Inspectors set the arm of a pipe crawler by hand, and this screw presses a toothed locking shoe home. It must also pull the shoe out again.

Heights are from the floor of the shoe's T-slot, with the shoe locked:
- T-slot: 6.5 mm wide and 1.3 mm high, with a 4.2 mm mouth through lips 1.1 mm thick.
- Arm bracket, anodised aluminium: M8 thread from 4 to 12.5 mm. Its outer face is at 12.5 mm.
- Finger-tight, about 1 N m, it must press with 600 N. To open, it lifts the shoe 1.6 mm.
- In one arm position it stands in a notch whose wall is 11.5 mm from the screw's axis. Fingers don't reach there, so a 4 mm hexagon key must turn it.
- Outdoors, wet. 120 a year.

At 1 N m an M8 thread gives about 1 / (0.2 x 0.008) = 625 N, so fingers are enough. The head is 21 mm across and knurled for grip, and passes the notch's wall by 1 mm.

The point carries a button 6 mm across and 1.2 mm thick. It fits the T-slot with 0.1 mm to spare, and above it a 4 mm neck passes the lips. Pressing, the button bears on the slot's floor with 625 / 28 = 22 MPa. Opening, it lifts the shoe: about 490 degrees of turn gives 1.7 mm, less the play.

The head's underside is 13 mm from the tip, so it stays 0.5 mm clear of the bracket and all the force goes to the shoe. The thread begins above the dog, where the bracket's thread begins.

I turn it from brass, which doesn't gall in the aluminium thread. In the wet, though, brass corrodes aluminium wherever turning has worn the anodising off, and the thread can then seize or weaken. So the thread must be packed with waterproof grease when the screw goes in, and greased again at each service. A 4 mm hexagon socket is broached 4 mm deep in the head for the notch.

The model, in CadQuery:

```python
"""Thumb screw."""

import math
import cadquery as cq

PITCH = {3: 0.5, 4: 0.7, 5: 0.8, 6: 1, 8: 1.25, 10: 1.5}
KNOB_D = 21
KNOB_H = 8
KNOB_L = 21
KNOB_DOG = 3
KNOB_KEY = 4
KNOB_SOCKET = 4
BUTTON_T = 1.2
NECK_D = 4


def spun(outline):
    """The solid that an outline of (diameter, z) sweeps about z."""
    return cq.Workplane("XZ").polyline([(d / 2, z) for d, z in outline]).close().revolve(360, (0, 0), (0, 1))


def point_of(d):
    return d / 2 * math.tan(math.radians(20))


def level(z):
    return cq.Workplane("XY").workplane(offset=z)


def key_socket(top, depth):
    """A broached hexagon for the 4 mm key, in a drilled hole."""
    drilled = spun([
        (0, top),
        (KNOB_KEY + 2, top),
        (KNOB_KEY, top - 1),
        (KNOB_KEY, top - depth - 1),
        (0, top - depth - 1 - point_of(KNOB_KEY)),
    ])
    hexagon = level(top).polygon(6, 2 * (KNOB_KEY + 0.05) / math.sqrt(3)).extrude(-depth)
    return drilled.union(hexagon)


def thumb_screw(d, length, head_d, head_h, dog):
    """A knurled screw whose dog point stands on z = 0."""
    core, under = d - 1.6 * PITCH[d], length - head_h
    shank = [(0, 0), (core, 0), (core, dog), (d, dog + 0.8 * PITCH[d]), (d, under - 3), (core, under - 3), (core, under)]
    head = [(head_d - 2, under), (head_d, under + 1), (head_d, length - 1), (head_d - 2, length), (0, length)]
    return spun(shank + head)


def make_thumb_screw():
    neck = level(BUTTON_T).circle(8 / 2).circle(NECK_D / 2).extrude(KNOB_DOG - BUTTON_T)
    return (
        thumb_screw(8, KNOB_L, KNOB_D, KNOB_H, KNOB_DOG)
        .cut(neck)
        .cut(key_socket(KNOB_L, KNOB_SOCKET))
    )


result = make_thumb_screw()
```
